Each flash lamp is held at both ends in an aluminium sheet, 3 mm thick, with 40 mm holes 52 mm apart. We need the insulating piece between lamp and sheet, 144 a year.

Distances run outward from the sheet's outer face. The lamp's ceramic cap is 28 mm in diameter and ends at 107. A silicone connector, 40 across, is pushed over the last 76 of it. A sponge washer with a 40 mm hole lies on the sheet and is 2 thick when squeezed.

The pin carries 10 kV and the sheet is earthed. A lamp weighs 0.7 kg. The sheets move apart by a millimetre or so as they warm, and the quartz does not, so the lamp must not be gripped. Air reaches 90 C, with strong ultraviolet light. Lamps are changed endwise by hand.

Heat, ultraviolet light and high voltage together point to PTFE, and its slipperiness lets the holder slide in its hole while the sheets grow. The connector butts on the nose, so the sponge takes up that growth, about half a millimetre at each end. At 144 a year it is turned from bar; a mould would not pay.

The bore is 28.2 mm, a free fit on the cap, with a chamfer at the inner end. The body of 39.4 mm passes the 40 mm hole and reaches 15 mm inward from the flange, so the cap is guided over 44 mm in all. Its play of 0.6 mm when cold is there for the heat: from 20 to 90 C PTFE grows by about 1%, so the body gains 0.4 mm and the hole 0.06 mm, which leaves over 0.2 mm when hot. A body of 39.7 mm would jam in the sheet. The flange, 48 mm across and 7 thick, rests on the sponge and leaves 4 mm to its neighbour.

Outside it a 36 mm nose runs to 31 mm from the sheet, just where the connector ends. The surface from the cap over nose and flange is about 39 mm long, which adds to the path under the connector. Holder and lamp draw out together through the hole.

CAD program (build123d, mm):

```python
"""Lamp holder."""

from build123d import *

LEAD_IN = 1
HOLDER_D, HOLDER_IN, HOLDER_FLANGE_D, HOLDER_FLANGE, HOLDER_NOSE_D, HOLDER_L, HOLDER_BORE = 39.4, 15, 48, 7, 36, 29, 28.2  # the body has room to grow in its 40 mm hole


def half_section(*points):
    """A section of (radius, z) points, to be revolved about z."""
    with BuildSketch(Plane.XZ) as section:
        Polygon(*points, align=None)
    return section.sketch


def holder_outline():
    """The outside of a lamp holder; z = 0 is its flange's inner face."""
    body, flange, nose = HOLDER_D / 2, HOLDER_FLANGE_D / 2, HOLDER_NOSE_D / 2
    return [(body - LEAD_IN, -HOLDER_IN), (body, LEAD_IN - HOLDER_IN), (body, 0), (flange, 0), (flange, HOLDER_FLANGE), (nose, HOLDER_FLANGE),
            (nose, HOLDER_L - LEAD_IN), (nose - LEAD_IN, HOLDER_L)]


socket = HOLDER_BORE / 2
with BuildPart() as holder:
    revolve(half_section(*holder_outline(), (socket, HOLDER_L), (socket, LEAD_IN - HOLDER_IN), (socket + LEAD_IN, -HOLDER_IN)), Axis.Z)

result = holder.part
```
